- Closes one end of a tumbling bracket that drives a ball, and carries the bracket's stub shaft.
- Datum: the bracket's centre; z is the axis it turns about.
- Two side plates, 3 mm thick and 18 wide, have their inner faces at x ±20.5 and end at z 34. Each is held by a countersunk M3 screw at y 0, z 29.5. The block must keep them square.
- The stub is 10.03 mm in diameter, on the axis, with its collar at z 35.5.
- A barrel roller inside the bracket reaches z 24.
- The ball, 76 mm in radius, has its centre 99.8 mm from the axis at z 0, and the block must pass it at every angle.
- Torque up to 3.8 N m; radial load about 90 N.
- Indoors, close to floor dust. 1,200 a year.

The block sets the distance between the plates and the line of the stub, so stiffness and squareness matter more than weight. I mill it from C45 steel and plate it with nickel against rust.

The body is 41 mm wide, which fills the gap between the plates, and starts at z 25, 1 mm clear of the barrel. At z 34 it widens to 47 mm. These two lips, 1.5 mm thick, catch the ends of the plates and square them up, so the screws needn't set them along z. Along y only the screws' countersunk heads centre the plates, so the M3 threads must lie true to the stub's axis.

A depth of 18 mm matches the plates and keeps the corners within 25.2 mm of the axis. At z 25 the ball comes no nearer than 28 mm, so they pass.

The stub's seat is reamed to 10 mm right through, 10.5 mm long, for a press fit. The M3 threads are 6.5 mm deep and blind, and end well short of it. With a rotary axis, the block is milled in two set-ups.

The model, in CadQuery:

```python
"""End block."""

import math
import cadquery as cq

YOKE_IN, YOKE_OUT, YOKE_HALF, YOKE_W, YOKE_SCREW, BLOCK_IN, BLOCK_OUT = 20.5, 23.5, 34, 18, 29.5, 25, 35.5  # the roller's bracket
STUB_D = 10
ON_Z = (True, True, False)
PITCH = {3: 0.5, 4: 0.7, 5: 0.8, 6: 1}


def tapped(plane, at, m, tap_depth):
    """A blind tapped hole along the plane's x; threads are plain, at their major diameter."""
    r, mouth = (m - PITCH[m]) / 2, m / 2
    depth = tap_depth + 3 * PITCH[m]
    tip = depth + r * math.tan(math.radians(31))
    return (
        cq.Workplane(plane, origin=at)
        .polyline([(0, 0), (0, mouth), (tap_depth, mouth), (tap_depth, r), (depth, r), (tip, 0)])
        .close()
        .revolve(360, (0, 0), (1, 0))
    )


screw_hole = tapped("XZ", (-YOKE_IN, 0, YOKE_SCREW), 3, 6.5)

# the lips square up the two plates
lips = cq.Workplane("XY", origin=(0, 0, YOKE_HALF)).box(2 * YOKE_OUT, YOKE_W, BLOCK_OUT - YOKE_HALF, centered=ON_Z)

block = (
    cq.Workplane("XY", origin=(0, 0, BLOCK_IN))
    .box(2 * YOKE_IN, YOKE_W, YOKE_HALF - BLOCK_IN, centered=ON_Z)
    .union(lips)
    .faces(">Z")
    .workplane(origin=(0, 0, BLOCK_OUT))
    .hole(STUB_D)
    .cut(screw_hole)
    .cut(screw_hole.mirror("YZ"))
)

result = block
```
